Next to last in a servo's train, this gear drives the output. Its underside on its own axis is the datum, z up, in mm. It turns on a hardened steel pin of 0.8 diameter and rests on another gear's hub at z 0; a fixed collar sits above it at z 4.7. Both partners turn on one axis, 4.2 away. The driver has 10 teeth, module 0.2, 20°, shift +0.6, and reaches from z -0.25 to 2.15. The output wheel has 20 teeth, module 0.3, 22.5°, shift -0.25, from z 2.15 to 4.6. Backlash is 0.03 in each mesh. Reductions: 3.2 in, 2.5 out. At stall it carries 26 mN·m, with 20 N at the output's teeth. The housing is 7.0 wide up to z 2.15. Grease and damp air; 350 rpm at most; 200,000 pieces a year.

Strength decides the material here. At stall the wheel's roots see an estimated 76 MPa and the pinion's 66. Damp PA6 bears only about 45, damp PA6-GF30 about 110, so the gear is moulded in the glass-filled grade.

The ratios give 32 teeth on the wheel and eight on the pinion. The wheel's face is 1.9 mm, which leaves 0.25 mm below the output wheel. The pinion runs up to z 4.6, the full height of its partner, with 0.1 mm of end play under the collar.

Eight teeth of module 0.3 with full-round roots leave about 0.5 mm of wall round the bore. Their flanks run 0.02 mm inside the base circle to clear the wheel's tips.

The bore is 0.82 mm, because looser would cost tooth contact. The pinion's upper end is chamfered 0.15 mm, so the output gear slides into mesh from above. The sprue sits in a recess under the wheel.

CAD program (FreeCAD, mm):

```python
"""Third gear."""

import math
import FreeCAD as App
import Part
from FreeCAD import Vector

PLAY = 0.02
CLEAR = 0.15
LEAD_IN = 0.15
BORE_LEAD_IN = 0.1
DECK_Z = 11.6
MESHES = [
    (9, 44, 0.15, 20, 0.4, 0.9, 1.0),
    (12, 44, 0.15, 20, 0.25, 1.05, 0.9),
    (10, 32, 0.2, 20, 0.6, 0.8, 1.2),
    (8, 20, 0.3, 22.5, 0.25, 0.95, 0.95),
]
BACKLASH = 0.03  # in each mesh, on the pitch circle
PINION_FLANK, WHEEL_FLANK = 1.1, 0.75  # in modules; the flanks run so deep or to the base circle, whichever comes first, then the root is a full round
ROOT_RELIEFS = [0.03, 0, 0, 0.02]  # the pinions' flanks run on so far inside the base circle, to clear the wheels' tips
FACES = [0.6, 1.25, 1.9, 2.45]  # of the four wheels
WHEEL_GAP = 0.25
GATE_R, GATE_SINK_D, GATE_SINK_DEEP = 1.9, 1.0, 0.15  # the recess in which each wheel's sprue is cut off, under its face
WHEEL_Z = [DECK_Z + CLEAR + sum(FACES[:k]) + k * WHEEL_GAP for k in range(4)]
GEAR_TOP_Z = WHEEL_Z[3] + FACES[3]
PIN_D = 0.8
UP = Vector(0, 0, 1)


def polar(radius, angle):
    return Vector(radius * math.cos(angle), radius * math.sin(angle), 0)


def rims(part, z, radius):
    """The round edges of that radius at that height."""
    return [
        e for e in part.Edges
        if isinstance(e.Curve, Part.Circle)
        and abs(e.Curve.Radius - radius) < 1e-3
        and abs(e.BoundBox.ZMin - z) < 1e-3
        and abs(e.BoundBox.ZMax - z) < 1e-3
    ]


def spline(points):
    curve = Part.BSplineCurve()
    curve.interpolate(points)
    return curve.toShape()


def tip_radius(teeth, module, shift, addendum):
    return module * (teeth / 2 + shift + addendum)


def toothed(teeth, module, pressure_angle, shift, addendum, flank, high, relief=0):
    """An involute gear, thinned by half the backlash, with a tooth gap toward +x."""
    pressure = math.radians(pressure_angle)
    pitch = module * teeth / 2
    base, tip = pitch * math.cos(pressure), tip_radius(teeth, module, shift, addendum)
    foot = max(base, pitch + module * (shift - flank))

    def half_gap(radius):
        slope = math.acos(base / max(radius, base))
        return (math.pi / 2 - 2 * shift * math.tan(pressure) + BACKLASH / 2 / module) / teeth + math.tan(slope) - slope - math.tan(pressure) + pressure

    radii = [foot + (tip + 0.05 * module - foot) * (k / 5) ** 1.5 for k in range(6)]
    if relief:
        radii = [foot - relief] + radii
    left, right = ([polar(r, side * half_gap(r)) for r in radii] for side in (1, -1))

    # the root round leaves the left flank along its tangent and is centred on the x axis
    root_x = left[0].x + left[0].y * math.tan(half_gap(foot) + math.acos(base / foot))
    root_r = math.hypot(left[0].x - root_x, left[0].y)
    root = Part.Arc(left[0], Vector(root_x - root_r, 0, 0), right[0]).toShape()
    mouth = Part.makePolygon([right[-1], Vector(tip + module, 0, 0), left[-1]])
    outline = Part.Wire([spline(left), root, spline(right)] + mouth.Edges)
    gap = Part.Face(outline).extrude(UP * high)

    gaps = [gap.rotated(Vector(0, 0, 0), UP, k * 360 / teeth) for k in range(teeth)]
    return Part.makeCylinder(tip, high).cut(gaps)


def wheel_teeth(mesh, high):
    """The wheel of a mesh, with a gap toward its pinion."""
    _, teeth, module, pressure_angle, shift, _, addendum = MESHES[mesh]
    return toothed(teeth, module, pressure_angle, -shift, addendum, WHEEL_FLANK, high)


def pinion_tip(mesh):
    teeth, _, module, _, shift, addendum, _ = MESHES[mesh]
    return tip_radius(teeth, module, shift, addendum)


def tip_chamfer(radius, size):
    """The ring that a chamfer takes off the top of teeth that end at z = 0."""
    profile = Part.makePolygon([
        Vector(radius - 2 * size, 0, size),
        Vector(radius + size, 0, -2 * size),
        Vector(radius + size, 0, size),
        Vector(radius - 2 * size, 0, size),
    ])
    return Part.Face(profile).revolve(Vector(0, 0, 0), UP, 360)


def pinion_teeth(mesh, toward, high):
    """The pinion of a mesh, with a tooth toward its wheel; the top is chamfered to slide into mesh."""
    teeth, _, module, pressure_angle, shift, addendum, _ = MESHES[mesh]
    pinion = toothed(teeth, module, pressure_angle, shift, addendum, PINION_FLANK, high, ROOT_RELIEFS[mesh])
    pinion = pinion.cut(tip_chamfer(pinion_tip(mesh), LEAD_IN).translated(UP * high))
    return pinion.rotated(Vector(0, 0, 0), UP, toward + 180 / teeth)


def gate_sink():
    """The recess round a wheel's gate, in its underside."""
    return Part.makeCone(GATE_SINK_D / 2, GATE_SINK_D / 2 - GATE_SINK_DEEP, GATE_SINK_DEEP, Vector(GATE_R, 0, 0))


mesh = 2
pinion_toward = 0
top_z = GEAR_TOP_Z
shaft_d = PIN_D

high = top_z - WHEEL_Z[mesh]
gear = wheel_teeth(mesh, FACES[mesh])
pinion = pinion_teeth(mesh + 1, pinion_toward, high - FACES[mesh])
gear = gear.fuse(pinion.translated(UP * FACES[mesh])).removeSplitter()
gear = gear.cut(gate_sink())
gear = gear.cut(Part.makeCylinder((shaft_d + PLAY) / 2, high))
gear = gear.makeChamfer(BORE_LEAD_IN, rims(gear, 0, (shaft_d + PLAY) / 2))

result = gear
Part.show(result)
```
